Three idler gears in a gripper's palm each turn on a fixed axle. Design that axle. Heights are from the underside of the lower plate.

- Lower plate: aluminium, 0 to 7 mm, with a 4 mm bore. Upper plate: aluminium, 13 to 17 mm, with a 4 mm bore in line.
- The gear has a bronze bush, bore 4 mm, 5.8 mm long, running in the gap between the plates.
- The gear swings back and forth by 60°. Its teeth load the axle sideways with up to 440 N.
- The axle must not turn or creep out, and the upper plate must lift off for service while the axle stays in the lower one.
- 600 a year.

Only the bronze bush should turn, because a steel pin turning in an aluminium plate would wear its hole. So the first 7 mm under the head is 4.02 mm in diameter, a light press fit in the lower plate, and the rest is 3.95 mm, free in bush and upper plate. The pin then doesn't keep the upper plate from lifting off.

The gap is only 6 mm, but the upper plate can't be counted on to share the load: the pin has 0.025 mm of clearance all round there, and bends by only about 0.01 mm. So it is a cantilever from the lower plate. 440 N at the middle of the gap, 3.3 mm from the end of the full press fit, gives about 240 MPa, well below the 600 MPa yield of hardened stainless 420.

A 7 mm head, 0.8 mm thick, stops the pin against the lower plate. Above the upper plate a 3.2 mm groove takes a standard E-clip, with 0.3 mm of end play over both plates. It is turned from bar already hardened, so no heat treatment can bend it, and its head is faced in a second set-up.

The part in CadQuery (millimetres):

```python
"""Idler pin, drawn upside down: its shoulder, at z = 0, lies against the underside of the lower plate (the gear plate), and -z points up to the upper plate (the palm)."""

import cadquery as cq

LEAD_IN = 0.3
PLAY = 0.05
PIN_PLAY = 0.06  # the default of pin_profile; this pin takes PLAY instead
END_PLAY = 0.3
LIGHT_PRESS = 0.02
GEAR_PLATE_Z = 143
GEAR_PLATE_T = 7
PALM_Z = 156
PALM_T = 4
PIN_D, PIN_HEAD_D, PIN_HEAD_T, PIN_TAIL = 4, 7, 0.8, 1
CLIP_GROOVE_D = 3.2
CLIP_T = 0.6
PIN_CENTRE_D = 2  # the dimple in each head


def section(profile):
    """A turned piece's half section from its (radius, z) corners."""
    return cq.Workplane("XZ").polyline(profile).close()


def turned(profile):
    return section(profile).revolve(360, (0, 0, 0), (0, 1, 0))


def clip_end(grip, play=PLAY):
    """A pin's shank along -z from its shoulder, with the groove for an E-clip."""
    r, groove, end = (PIN_D - play) / 2, grip + CLIP_T + PLAY, grip + CLIP_T + PLAY + PIN_TAIL
    return [(0, -end), (r - LEAD_IN, -end), (r, LEAD_IN - end), (r, -groove), (CLIP_GROOVE_D / 2, -groove), (CLIP_GROOVE_D / 2, -grip), (r, -grip), (r, 0)]


def pin_profile(grip, play=PIN_PLAY, seat=0):
    """A headed pin. Its seat, the length under the head, is a press fit."""
    r, centre, (*shank, (journal, _)) = PIN_HEAD_D / 2, PIN_CENTRE_D / 2, clip_end(grip, play)
    neck = [(journal, -seat), *[((PIN_D + LIGHT_PRESS) / 2, z) for z in (LEAD_IN - seat, 0) if seat]]
    return [*shank, *neck, (r, 0), (r, PIN_HEAD_T - 0.2), (r - 0.2, PIN_HEAD_T), (centre, PIN_HEAD_T), (0, PIN_HEAD_T - centre)]


IDLER_GRIP = PALM_Z + PALM_T - GEAR_PLATE_Z + END_PLAY
IDLER_PIN_PROFILE = pin_profile(IDLER_GRIP, PLAY, GEAR_PLATE_T)  # tight in the gear plate, so that only the bush turns


def make_idler_pin():
    return turned(IDLER_PIN_PROFILE)


result = make_idler_pin()
```
